Plugs and fuses of a cave rover lie under an opening in its printed top cover, and this part shuts it against dripping water and grit while six leads pass out. The opening's curb is 68 × 194 mm outside and stands 2 mm above the cover. From the middle of the curb's top, four M3 threads lie at ±24 mm lengthwise and ±92 mm across, in a metal deck below the cover. The leads share a split rubber entry that fits a 14 × 58 mm opening in a 2 mm wall, centred 12 mm ahead of the middle. A sensor stands 37 mm ahead of the middle and a display 102 mm to the right; two are made each year.

Water runs along the cover, so the lid needs a rim that hangs over the curb, not just a flat face on it. A skirt 1.6 mm thick reaches 1.5 mm down round the curb and stops 0.5 mm above the cover, so the lid seats on the curb and not on its skirt. It has 0.4 mm of play all round for two printed parts.

At 72 × 198 mm it stays 1 mm clear of the sensor. The top is 2 mm thick, as the rubber entry asks, and its upper edge is chamfered by 1 mm.

The screws pass through the printed cover into threads in the metal deck, and the two don't line up exactly. The holes are therefore 3.6 mm for M3.

Two a year don't pay for a mould. Sintered PA12 gives skirt, slot and holes in one piece; it is painted.

The model, in CadQuery:

```python
"""Hatch lid. Lies on the cover's curb at z = 0; its skirt hangs round it. X runs forward and Y left; the curb's middle is at x = HATCH_X, y = 0."""

import cadquery as cq

COARSE = {3: 3.6, 4: 4.8}  # ISO 273 coarse, where the printed cover and its lid lie over the deck's threads
HATCH_X = 184
HATCH_CURB = (68, 194, 2)
HATCH_SCREWS = (48, 184)
LID_T = 2
ENTRY = (14, 58)
ENTRY_X = 196


def block(size, at, radius):
    """A box that stands on at, with rounded upright edges."""
    return (
        cq.Workplane("XY", origin=at)
        .box(*size, centered=(True, True, False))
        .edges("|Z")
        .fillet(radius)
    )


screw_holes = (
    cq.Workplane("XY", origin=(HATCH_X, 0, 0))
    .rarray(*HATCH_SCREWS, 2, 2)
    .circle(COARSE[3] / 2)
    .extrude(LID_T)
)

length, width, height = HATCH_CURB
lid = (
    block((length + 4, width + 4, LID_T + height - 0.5), (HATCH_X, 0, 0.5 - height), 6)
    .faces(">Z")
    .edges()
    .chamfer(1)
    .cut(block((length + 0.8, width + 0.8, height), (HATCH_X, 0, -height), 4.4))
    .cut(block((*ENTRY, LID_T), (ENTRY_X, 0, 0), 5))
    .cut(screw_holes)
)

result = lid
```
